A hand lever in a riveting tool needs its hinge pin, one per tool, 50,000 a year.

The pin passes through four walls of 2.5 mm sheet, all with 6 mm reamed holes. The outer pair belongs to the frame and measures 24.3 mm over its outside faces. The inner pair belongs to the lever and measures 18.5 mm over its outside, so there is a 0.4 mm gap on each side. The lever swings 36.5° and carries up to 7 kN at right angles to the pin, shared by both sides. There is no lubrication, and the tool may lie in a damp garage.

One end is in plain view beside the user's hand, so nothing sharp there. The pin goes in from that side after the lever is in place, and must not work its way out.

The pin is loaded in double shear with a small offset between walls. A 5.85 mm shank gives 3500 / 26.9 = 130 MPa in shear. Bending over the 2.9 mm from wall centre to wall centre adds about 520 MPa, so mild steel won't do. I use 23MnB4, hardened to 38 HRC and blackened.

The shank is 0.15 mm under the holes, because it is hardened and not ground.

Heading suits the shape and the number. The visible end is a low dome, 11.5 mm across and 2.8 mm high, just under twice the shank and so easy to upset. The other end has a rolled groove, 5 mm across its floor and 0.75 mm wide, for a standard E-clip. The groove starts 24.8 mm under the head, which leaves 0.5 mm of end play over the frame. It lies outside the walls, away from the bending. A 0.4 mm chamfer leads the pin in.

The part in CadQuery (millimetres):

```python
"""Pivot pin."""

import math

import cadquery as cq

sheet = 2.5
handle_w, side_play = 18.5, 0.4  # width of the lever and of the frame's handle
frame_w = handle_w + 2 * (side_play + sheet)
pin_edge = 0.4
pivot_d, pin_play = 6, 0.15
dome_d, dome_h, dome_rim = 11.5, 2.8, 0.8
clip_bore = 5
clip_groove = 0.75
clip_z, pivot_len = frame_w + 0.5, frame_w + 2.8

r, rise = (pivot_d - pin_play) / 2, dome_h - dome_rim
dome_r = (dome_d**2 / 4 + rise**2) / (2 * rise)
dome_mid = (dome_d / 4, dome_h - dome_r + math.sqrt(dome_r**2 - (dome_d / 4) ** 2))

pin = (
    cq.Workplane("XZ")
    .polyline(
        [
            (0, -pivot_len),
            (r - pin_edge, -pivot_len),
            (r, pin_edge - pivot_len),
            (r, -clip_z - clip_groove),
            (clip_bore / 2, -clip_z - clip_groove),
            (clip_bore / 2, -clip_z),
            (r, -clip_z),
            (r, 0),
            (dome_d / 2, 0),
            (dome_d / 2, dome_rim),
        ]
    )
    .threePointArc(dome_mid, (0, dome_h))
    .close()
    .revolve(360, (0, 0), (0, 1))
)

result = pin
```
